- Fills a pulse coil's vessel: fixes and insulates the windings (1,000 V, tested at 3 kV) and carries 250 W to water tubes. 40 a year.
- Datum: floor centre, mm. Vessel: bore 150, outside 160, height 90, central tube 23.9; in the lid, a pouring hole and a 26 mm hole over the switch.
- Three windings, 25 to 106 diameter, 17 high, from heights 7.5, 33 and 58.5; a 102 x 1 disc on each face; 8 x 1.5 tails to radius 70, joined by two 12 x 8 links.
- Four 6 mm tubes, looped at radii 20 and 40, at heights 3.25, 28.75, 54.25 and 79.75.
- 18 mm posts: (50, 40) and (60, 20) full height; (−27, −58) to 7.5; (27, −58) to 74.
- Three 6 mm spacers, radius 44 to 74.7, 83 high, at 100°, 220° and 340°.
- Replaceable sensors: a 17 mm switch at (34, 0) over the top winding; a 3 x 60 probe from the wall along +x at 54.25.

Air left in a winding lets it move and lets 1,000 V spark, so the resin is poured under vacuum. It is a filled epoxy of at least 0.8 W/mK, because the heat crosses it on the way to the tubes.

The vessel and its contents shape nearly all of it. I choose the level and the pockets. The fill stops at 86 mm: 3 mm above the spacers, and 4 mm below the lid.

Sensors fail sooner than copper, so neither is cast in. Two PTFE cores leave pockets for them. The switch's is 18 mm across and ends 2 mm above the top winding's disc, near enough to feel the heat with resin still between. The probe's is 3.2 mm across and runs 60.5 mm in from the sleeve's outside, between two windings.

The model, in CadQuery:

```python
"""Potting. Two PTFE cores leave pockets, so that the sensors go in after the cure and can be changed."""

from math import asin, cos, degrees, radians
import cadquery as cq

EDGE = 0.5  # edge break
PLAY = 0.1  # in close seats
SOCKET_PITCH = 54
END_T = 15
SLEEVE_D = 160
SLEEVE_BORE = 150
POTTING_H = 86
WRAP_SEAT = 24
COIL_BORE, COIL_D, COIL_H, COILS, RING_D = 25, 90, 17, 3, 106
STRIP_W = 8
STRIP_T = 1.5
TAIL_R = 70
DISC_BORE, DISC_D, DISC_T = 24.2, 102, 1  # a disc alone insulates a coil from a tube that touches it
TUBE_PLAY = 0.5  # between two discs
COMB_TIP, COMB_T, COMB_R, COMB_PLAY, COMB_ANGLES = 44, 6, 2, 0.3, (100, 220, 340)
TUBE_D = 6
LOOP_OUTER = 40
LOOP_INNER = 20
LOOP_LEG = 20
HEADERS = [(50, LOOP_OUTER), (60, LOOP_INNER)]
HEADER_D = 18
TUBE_STOP = 5.5
TERMINAL_D = 18
TERMINAL_R = 64
LINK_W = 12
SWITCH_X = 34
POCKET_D = 18
POCKET_FLOOR = 2
PROBE_L = 60
PROBE_HOLE = 3.2
TERMINAL_STUB = END_T + 3
LAYER = TUBE_D + TUBE_PLAY
TIER = LAYER + COIL_H + 2 * DISC_T
TUBE_LEVELS = [LAYER / 2 + i * TIER for i in range(COILS + 1)]
COIL_LEVELS = [LAYER + DISC_T + i * TIER for i in range(COILS)]
SWITCH_LEVEL = COILS * TIER + POCKET_FLOOR
RING_H, LINK_L = COIL_H - 2 * STRIP_T, TIER - COIL_H
COMB_ROOT, COMB_BACK = RING_D / 2 + COMB_PLAY, SLEEVE_BORE / 2 - COMB_PLAY / 3
COMB_BACK = SLEEVE_BORE / 2 - COMB_PLAY
COMB_H, COMB_GAP = COILS * TIER + LAYER, TIER - LAYER + COMB_PLAY
SHORT_TERMINAL_L = TERMINAL_STUB + COIL_LEVELS[0]
LONG_TERMINAL_L = TERMINAL_STUB + COIL_LEVELS[-1] + COIL_H - STRIP_T
FAN = degrees(asin(SOCKET_PITCH / 2 / TERMINAL_R))  # the terminals stand one socket pitch apart
TAIL_STEP = 2 * FAN / COILS
TAIL_ANGLES = [-90 - FAN + i * TAIL_STEP for i in range(COILS + 1)]
TERMINALS = [(side * SOCKET_PITCH / 2, -TERMINAL_R * cos(radians(FAN))) for side in (-1, 1)]


def boss(at, d, low, high):
    return cq.Workplane("XY", origin=(*at, low)).circle(d / 2).extrude(high - low)


def ring(bore, outside, height):
    return cq.Workplane("XY").circle(outside / 2).circle(bore / 2).extrude(height)


def turn(piece, angle):
    return piece.rotate((0, 0, 0), (0, 0, 1), angle)


def make_coil():
    """A double pancake. Each end of the strip is folded to its own face and leaves flat, past the ring."""
    tail = (
        cq.Workplane("XY")
        .box(TAIL_R - COIL_D / 2 + STRIP_T, STRIP_W, STRIP_T, centered=(False, True, False))
        .translate((COIL_D / 2 - STRIP_T, 0, 0))
    )
    upper_tail = turn(tail, TAIL_STEP).translate((0, 0, COIL_H - STRIP_T))
    return ring(COIL_BORE, COIL_D, COIL_H).union(tail).union(upper_tail)


def make_spacer_comb():
    """Three of them hold the coils at their heights, clear of the tubes."""
    plane = cq.Workplane("XZ", origin=(0, COMB_T / 2, 0))
    gaps = (
        plane.pushPoints([(COMB_ROOT / 2, z - DISC_T + COMB_GAP / 2) for z in COIL_LEVELS])
        .rect(COMB_ROOT, COMB_GAP)
        .extrude(COMB_T)
        .edges("|Y")
        .fillet(COMB_R)
    )
    return (
        cq.Workplane("XZ", origin=(0, COMB_T / 2, 0))
        .moveTo((COMB_TIP + COMB_BACK) / 2, COMB_H / 2)
        .rect(COMB_BACK - COMB_TIP, COMB_H)
        .extrude(COMB_T)
        .cut(gaps)
    )


def make_series_link():
    return cq.Workplane("XY").box(LINK_W, STRIP_W, LINK_L, centered=(True, True, False))


def hairpin(d):
    """It runs half round the axis and back again, so that it closes no turn round the bore."""
    start, end = [x - TUBE_STOP for x, _ in HEADERS]
    bend = (LOOP_OUTER - LOOP_INNER) / 2
    path = (
        cq.Workplane("XY")
        .moveTo(start, LOOP_OUTER)
        .lineTo(0, LOOP_OUTER)
        .threePointArc((-LOOP_OUTER, 0), (0, -LOOP_OUTER))
        .lineTo(LOOP_LEG, -LOOP_OUTER)
        .threePointArc((LOOP_LEG + bend, -LOOP_INNER - bend), (LOOP_LEG, -LOOP_INNER))
        .lineTo(0, -LOOP_INNER)
        .threePointArc((-LOOP_INNER, 0), (0, LOOP_INNER))
        .lineTo(end, LOOP_INNER)
        .wire()
    )
    return cq.Workplane("YZ", origin=(start, LOOP_OUTER, 0)).circle(d / 2).sweep(path)


coil, link, comb, tube = make_coil(), make_series_link(), make_spacer_comb(), hairpin(TUBE_D + PLAY)
skin = PLAY / 2
tier = [
    ring(COIL_BORE - skin, COIL_D + skin, COIL_H),
    ring(COIL_BORE, RING_D + skin, RING_H).translate((0, 0, STRIP_T)),
    coil,
    *[ring(DISC_BORE - skin, DISC_D + skin, DISC_T).translate((0, 0, z)) for z in (-DISC_T, COIL_H)],
]
embedded = [
    turn(piece, angle).translate((0, 0, z)) for z, angle in zip(COIL_LEVELS, TAIL_ANGLES) for piece in tier
]
embedded += [tube.translate((0, 0, z)) for z in TUBE_LEVELS]
embedded += [
    turn(link.translate((TERMINAL_R, 0, z + COIL_H)), angle)
    for z, angle in zip(COIL_LEVELS[:-1], TAIL_ANGLES[1:])
]
embedded += [turn(comb, angle) for angle in COMB_ANGLES]

part = ring(WRAP_SEAT - skin, SLEEVE_BORE - skin, POTTING_H)
for at in HEADERS:
    part = part.cut(boss(at, HEADER_D + skin, 0, POTTING_H))
for at, length in zip(TERMINALS, (SHORT_TERMINAL_L, LONG_TERMINAL_L)):
    part = part.cut(boss(at, TERMINAL_D + skin, 0, length - TERMINAL_STUB))
for piece in embedded:
    part = part.cut(piece)
part = part.cut(boss((SWITCH_X, 0), POCKET_D, SWITCH_LEVEL, POTTING_H))
probe = (
    cq.Workplane("YZ", origin=(SLEEVE_D / 2, 0, TUBE_LEVELS[2]))
    .circle(PROBE_HOLE / 2)
    .extrude(-(PROBE_L + EDGE))
)
part = part.cut(probe)

result = cq.Workplane(obj=max(part.solids().vals(), key=lambda solid: solid.Volume()))
```
